This piece guides the latch of a server drive tray and gives the fingers something to pull, with up to 50 N. It sits on a 1.2 mm steel front plate. Datum: x from the tray's middle, y forward from the plate, z from the piece's mid-height.

The plate has 2.3 holes at x -41.3, -19, 8.3 (z 7.3) and -41.3, -14.3, 8.3 (z -7.3). A 2 mm thread-forming screw at x 8.3, z 0 reaches y 4. The drive starts 1.8 behind the plate. Vents begin at x 14.5; the door is at y 20.

The latch bar is 12 high, fills y 0.2 to 3.8, leaves at the left and slides 5 right. Its pad, x -24.4 to -7.2 at rest, reaches y 5.5; it is 7.8 high, then 10.4 from x -13.6. Its 3.2 mm return spring, at y 2, z 4.3, needs a stop at x 12.9. Indoor use, near electronics; 100,000 a year.

Near electronics I want a flame-retardant plastic, so this is moulded PC-ABS V0, drawn square to the plate. The body is a channel 12.4 high and 4 deep, open to the left, which gives the bar at least 0.13 of play on each face after draft. The 1.5 front wall has a stepped window ending at x -2.2, so the pad gets its 5 mm between two stops. The channel's right end backs the spring.

Six 2 mm pegs stand in the side walls and are heat-staked behind the plate. Their heads are 1.1 high, within the 1.8 free. The pull pries hardest at its root, so the screw's 5 mm boss stands there, with a 1.6 pilot hole 4.5 deep.

The foot ends at x 14.5, where the vents start. From there the pull sweeps forward over them to y 14.8, clear of the door, with about 13 mm behind its tip for a finger. Its web is 2.2 thick over most of its length, between two edge ribs that stiffen it without a thick section.

The model, in CadQuery:

```python
"""Housing. The origin is the brief's datum, but y runs back here: what stands forward of the plate has negative y."""

import math

import cadquery as cq

SHEET = 1.2
HOUSING_X, HOUSING_H, HOUSING_D, OUTER_DRAFT = -49.3, 16.8, 5.5, 4
FACE_WALL, EDGE_R, ROOT_R, DRAFT = 1.5, 0.5, 0.3, 1
CHANNEL_H, CHANNEL_D = 12.4, HOUSING_D - FACE_WALL
CHANNEL_END = 13
PULL_CENTRE, PULL_R, PULL_WALL = (31.5, 4.3), 17.5, 2.2
PULL_RIM = [(6.5, -HOUSING_D), (11.3, -7.7), (30.5, -14.4)]  # the edge ribs' sweep
SCOOP_H, SCOOP_R, TIP_X, TIP_HOLLOW, TIP_R = 12.8, 2, 31.4, 2, 2.6
OPENING_X, OPENING_END, OPENING_STEP = -24.4, -2.2, (-15.3, -13.8)
OPENING_H = (8.2, 10.8)
RELIEF_X, RELIEF_W, RELIEF_D = 2.5, 9.5, 0.4  # shallow slit between top wall and plate
PEG_D = 2
PEG_Z = 7.3
HEAD_D = 3.6
HEAD_H = 1.1
PEG_L, PEG_LEAD = 3.4, 0.4  # as moulded, before staking
SCREW_X = 8.3
SCREW_D = 2
PEGS = [(x, PEG_Z) for x in (-41.3, -19, SCREW_X)] + [(x, -PEG_Z) for x in (-41.3, -14.3, SCREW_X)]
BOSS_D, PILOT_D, PILOT_L = 5, 0.8 * SCREW_D, 4.5


def front(y):
    """The plane at y whose sketches read as x and z, and which extrudes toward the viewer."""
    return cq.Workplane("XZ", origin=(0, y, 0))


def stepped_outline(end, play=0):
    """The housing's opening; with play and a nearer end, the pad that slides in it."""
    narrow, wide = (h / 2 - play for h in OPENING_H)
    top = [(end, wide), (OPENING_STEP[1] + play, wide), (OPENING_STEP[0] + play, narrow), (OPENING_X, narrow)]
    points = top + [(x, -z) for x, z in reversed(top)]
    return cq.Sketch().polygon(points + points[:1]).vertices().fillet(EDGE_R)


def pull_cylinder(radius):
    """A cylinder round the fingertip's centre, taller than the housing."""
    return (
        cq.Workplane("XY", origin=(0, 0, -HOUSING_H))
        .moveTo(*PULL_CENTRE)
        .circle(radius)
        .extrude(2 * HOUSING_H)
    )


def housing_outside():
    """Housing and pull before they are hollowed."""
    half = HOUSING_H / 2
    # seen from the front: a bar with a hollowed tip
    outline = (
        cq.Sketch()
        .segment((TIP_X, half), (HOUSING_X, half))
        .segment((HOUSING_X, half), (HOUSING_X, -half))
        .segment((HOUSING_X, -half), (TIP_X, -half))
        .arc((TIP_X, -half), (TIP_X - TIP_HOLLOW, 0), (TIP_X, half))
        .assemble()
        .vertices(">X")
        .fillet(TIP_R)
    )
    # seen from above: the face sweeps forward, and a fingertip hooks behind it
    sweep = (
        cq.Workplane("XY", origin=(0, 0, -HOUSING_H))
        .moveTo(*PULL_RIM[2])
        .lineTo(PULL_RIM[2][0], 1)
        .lineTo(HOUSING_X - 1, 1)
        .lineTo(HOUSING_X - 1, -HOUSING_D)
        .lineTo(*PULL_RIM[0])
        .tangentArcPoint(PULL_RIM[1], relative=False)
        .tangentArcPoint(PULL_RIM[2], relative=False)
        .close()
        .extrude(2 * HOUSING_H)
        .cut(pull_cylinder(PULL_R))
    )
    body = front(0).placeSketch(outline).extrude(PULL_R, taper=OUTER_DRAFT).intersect(sweep)
    rim = body.faces().filter(lambda f: f.normalAt().y < -0.5)
    body = rim.edges("<X or (not |Z)").fillet(EDGE_R)
    # the scoop between the pull's edge ribs
    deep = -HOUSING_D - PULL_R
    deep_half = SCOOP_H / 2 + PULL_R * math.tan(math.radians(DRAFT))
    scoop = (
        cq.Workplane("YZ")
        .moveTo(-HOUSING_D, -SCOOP_H / 2)
        .lineTo(-HOUSING_D, SCOOP_H / 2)
        .lineTo(deep, deep_half)
        .lineTo(deep, -deep_half)
        .close()
        .extrude(TIP_X)
        .cut(pull_cylinder(PULL_R + PULL_WALL))
    )
    scoop = scoop.edges("|Z and >Y").edges(">X").fillet(SCOOP_R)
    return body.cut(scoop)


def staked_head():
    dome_r = ((HEAD_D / 2) ** 2 + HEAD_H**2) / (2 * HEAD_H)
    return (
        cq.Workplane("XY")
        .moveTo(0, HEAD_H)
        .radiusArc((HEAD_D / 2, 0), dome_r)
        .lineTo(0, 0)
        .close()
        .revolve(360, (0, 0, 0), (0, 1, 0))
    )


staked = True

# channel for the slider, open to the left, round the screw's boss
channel_l = CHANNEL_END - HOUSING_X + 5
channel_outline = (
    cq.Sketch()
    .rect(channel_l, CHANNEL_H)
    .vertices()
    .fillet(EDGE_R)
    .moved(cq.Location(cq.Vector(CHANNEL_END - channel_l / 2, 0, 0)))
)
boss = (
    cq.Workplane("ZX", origin=(SCREW_X, -CHANNEL_D, 0))
    .circle(BOSS_D / 2)
    .extrude(CHANNEL_D, taper=DRAFT / 2)
)
channel = (
    front(0)
    .placeSketch(channel_outline)
    .extrude(CHANNEL_D, taper=DRAFT)
    .cut(boss)
    .faces("<Y")
    .edges()
    .fillet(ROOT_R)
)

pilot = front(0).moveTo(SCREW_X, 0).circle(PILOT_D / 2).extrude(PILOT_L, taper=DRAFT / 2)
opening = front(-CHANNEL_D).placeSketch(stepped_outline(OPENING_END)).extrude(FACE_WALL, taper=DRAFT)
relief = cq.Workplane("XY", origin=(RELIEF_X, 0, HOUSING_H / 2)).box(
    RELIEF_W, 2 * RELIEF_D, HOUSING_H - CHANNEL_H + 1
)
housing = housing_outside().cut(channel).cut(pilot).cut(opening).cut(relief)

# pegs through the front plate: domed once staked, longer and pointed as moulded
pegs = (
    front(0)
    .pushPoints(PEGS)
    .circle(PEG_D / 2)
    .extrude(-SHEET if staked else -PEG_L, taper=DRAFT / 2)
)
housing = housing.union(pegs)
if staked:
    for x, z in PEGS:
        housing = housing.union(staked_head().translate((x, SHEET, z)))
else:
    housing = housing.faces(">Y").edges().chamfer(PEG_LEAD)

result = housing
```
